For transport, a drone's arm folds back against the frame and its tube, 50 mm in diameter, is pushed into a plastic cradle. This part lines the cradle, protects the carbon tube and keeps it in. The cradle is U-shaped: from the centre of its round end, the inner radius is 32.4 mm and the straight sides run 22 mm toward the opening. It is 20 mm wide, and the tube crosses it 15.7 degrees aslant. The hinge is 343 mm from the cradle and the tube's tip 418 mm beyond it. A pull of 55 N at the tip must not free the arm, which is 122 N at the cradle, but a person must be able to pull it out by hand. Outdoors, with spray; 1600 a year.

The tube should snap in and out thousands of times without being scratched, so the liner is EPDM, bonded into the cradle.

Its wall is 5 mm, which leaves a seat of 27.4 mm radius. That looks loose for a 50 mm tube, but the tube lies aslant: its section is 51.9 mm long, and it shifts by another 2.8 mm across the liner's 10 mm width. Together that is 54.7 mm, against 54.8 mm of room. A liner as wide as the cradle would need nearly 3 mm more, and hold less closely.

Two round lips of 6 mm radius narrow the mouth to 47 mm, so the rubber must give about 5 mm in all to let the aslant tube pass. Their hold against 122 N is to be tested.

The outline is constant through the width, so it is die-cut from 10 mm sheet.

CAD program (CadQuery, mm):

```python
"""Holder liner. The tube crosses it aslant."""

import cadquery as cq

CRADLE_HORN = 22
LINER_R = 27.4
LINER_T = 5
LINER_W = 10
LINER_MOUTH, LIP_X, LIP_R = 47, 14, 6  # the tube snaps in behind two round lips
BOTH = (-1, 1)


def horseshoe(radius, reach=CRADLE_HORN):
    """A half disc with straight sides toward +x."""
    return (
        cq.Workplane("XY")
        .moveTo(reach, -radius)
        .lineTo(0, -radius)
        .threePointArc((-radius, 0), (0, radius))
        .lineTo(reach, radius)
        .close()
    )


outer = horseshoe(LINER_R + LINER_T).extrude(LINER_W)
inner = horseshoe(LINER_R, 2 * CRADLE_HORN).extrude(LINER_W)

lips = (
    cq.Workplane("XY")
    .pushPoints([(LIP_X, s * (LINER_MOUTH / 2 + LIP_R)) for s in BOTH])
    .circle(LIP_R)
    .extrude(LINER_W)
    .intersect(outer)
)

liner = outer.cut(inner).edges("|Z and >X").fillet(1).union(lips)

result = liner
```
